- The tube stands still in the middle of a robot's waist and keeps gear oil away from the cables that rise through it.
- Datum: underside of the base casting, z up, mm.
- Base: bore 120.1 from z 138 to 168; its lower face at z 138 is open from below. The joint must hold oil.
- Turning frame: a 120 × 150 × 12 lip seal, z 394 to 406, runs on the tube at up to 95°/s.
- A gear with a 126 bore turns round it between these two.
- Inside: two 20 mm cable bundles and an 8 mm hose, which twist by half a turn either way.
- Room: top no higher than z 440, bottom no lower than z 125.
- 400 a year.

Seal and base both ask for 120 mm outside, which leaves 3 mm all round to the turning gear. With a 6 mm wall the bore is 108 mm. Two bundles and a hose have room to twist in it without rubbing hard.

At 95°/s the seal's lip slides at only 0.1 m/s, so mild steel will do without hardening. The spiral marks of turning would lead oil past the lip, though, so from z 394 to 406 the surface is polished free of them, to Ra 0.2 to 0.8 µm. The tube is turned from thick-walled stock, which saves boring out a solid bar, and then blackened.

It goes in from below. A collar of 125 mm, 4 mm thick, meets the base's lower face and sets the height. Adhesive fills the 0.05 mm gap over 30 mm of length, and so fixes and seals it in one step. The top ends at z 416, 10 mm above the seal, so the lip runs well clear of the edge. The ends are chamfered 0.6 mm, which does for the cables but not for the seal: it would narrow the top only to 118.8 mm, while a lip for a 120 mm shaft needs about 114.5 mm to start on, or it can fold over and leak. So the outside of the top has a taper at 30° to the axis instead, from 114.5 to 120 mm over a length of 4.8 mm, with its edges rounded to a radius of 1 mm. That taper ends at z 411.2, still 5 mm above the seal.

The part in build123d (millimetres):

```python
"""Cable tube."""

import math
from build123d import *

LEAD_IN = 0.6
BASE_UNDER = 138
TUBE_D = 120  # polished free of spiral marks from z 394 to 406, to Ra 0.2 to 0.8
LIP_START, TAPER_Z, TAPER_EDGE = 114.5, 411.2, 1  # the seal's lip slips on over a taper at 30 degrees with rounded edges
CABLE_TUBE = [(108, BASE_UNDER - 4), (125, BASE_UNDER - 4), (125, BASE_UNDER), (TUBE_D, BASE_UNDER), (TUBE_D, TAPER_Z), (LIP_START, 416), (108, 416)]  # bonded oil-tight in the base


def broken(profile, edge):
    """A profile as (radius, z), with its outside corners chamfered."""
    points = [Vector(d / 2, z) for d, z in profile]
    sense = sum(a.cross(b).Z for a, b in zip(points, points[1:] + points[:1]))
    out = []
    for a, p, b in zip(points[-1:] + points, points, points[1:] + points[:1]):
        come, go = (p - a).normalized(), (b - p).normalized()
        sharp = edge and p.X > 0 and come.cross(go).Z * math.copysign(1, sense) > 0.9 and min((p - a).length, (b - p).length) > 2 * edge
        out += [p - come * edge, p + go * edge] if sharp else [p]
    return [(p.X, p.Y) for p in out]


def turned(profile, edge=0, mode=Mode.ADD):
    with BuildSketch(Plane.XZ) as half:
        Polygon(*broken(profile, edge), align=None)
    revolve(half.sketch.faces(), Axis.Z, mode=mode)


profile = CABLE_TUBE
edge = LEAD_IN

with BuildPart() as piece:
    turned(profile, edge)
    top = piece.edges().filter_by(GeomType.CIRCLE).filter_by_position(Axis.Z, TAPER_Z - 0.1, 416.1)
    fillet(top.sort_by(SortBy.RADIUS)[-2:], TAPER_EDGE)

result = piece.part
```
